- Carries the bearing that holds a workpiece down between two rollers.
- Datum: front face of the rollers, measured backwards.
- Bearing: 5 x 13 x 4 mm, with nothing standing out in front of it. It works in a roller groove from 2 to 6.5 mm, or in the next from 8.5 to 15 mm.
- Holder: a lever with a 4.5 mm hole, from 19.5 to 27.3 mm. The axle slides in it and is locked by a screw from above.
- Between bearing and lever the axle passes over hardened roller lands, whose surface comes within 2.4 mm of its axis.
- A fixed arm starts at 49.5 mm.
- Load: up to 40 N upwards at the bearing; sag beyond 0.02 mm is unwelcome.
- Grit and oil mist.
- 600 a year.

The lands decide the diameter. A plain 5 mm axle has a radius of 2.5 mm and would touch them, so behind the bearing the shank drops to 4.46 mm and clears by 0.18 mm. It also slides in the lever's 4.5 mm hole.

The bearing is pressed flush onto a ground seat of 5.008 mm, 4 mm long. It needs no shoulder or screw, so nothing projects in front.

In the front groove, the load acts 15.25 mm from the lever. The moment is 40 × 15.25 = 610 N mm, about 70 MPa in the shank, with 0.01 mm of bending. Alloy steel 42CrMo4 carries that and stands up to the lock screw.

At 34 mm long, the axle stays in the full width of the lever in both grooves and short of the fixed arm. It is turned, then ground on both diameters.

CAD program (build123d, mm):

```python
"""Bearing axle. z = 0 is its front end, flush with the bearing, and z runs backwards.
In the front groove that end lies 2.25 behind the rollers' front face."""

from build123d import *

BREAK = 0.3
PLAY = 0.04
LOW = (Align.CENTER, Align.CENTER, Align.MIN)
IDLER_BORE = 5
IDLER_W = 4
AXLE_D, AXLE_L, AXLE_SEAT_D = 4.5, 34, IDLER_BORE + 0.008  # m5 seat; the shank clears the roller lands by 0.18 with no workpiece in, by 0.6 with one of 0.5 mm


def round_step(d, z0, z1, mode=Mode.ADD):
    with Locations((0, 0, z0)):
        Cylinder(d / 2, z1 - z0, align=LOW, mode=mode)


def rims(piece, d, *heights):
    """The circular edges of diameter d at these heights."""
    circles = piece.edges().filter_by(GeomType.CIRCLE)
    return [e for e in circles if abs(2 * e.radius - d) < 0.01 and any(abs(e.arc_center.Z - z) < 0.01 for z in heights)]


with BuildPart() as axle:
    round_step(AXLE_SEAT_D, 0, IDLER_W)
    round_step(AXLE_D - PLAY, IDLER_W, AXLE_L)
    chamfer(rims(axle, AXLE_SEAT_D, 0) + rims(axle, AXLE_D - PLAY, AXLE_L), BREAK)

result = axle.part
```
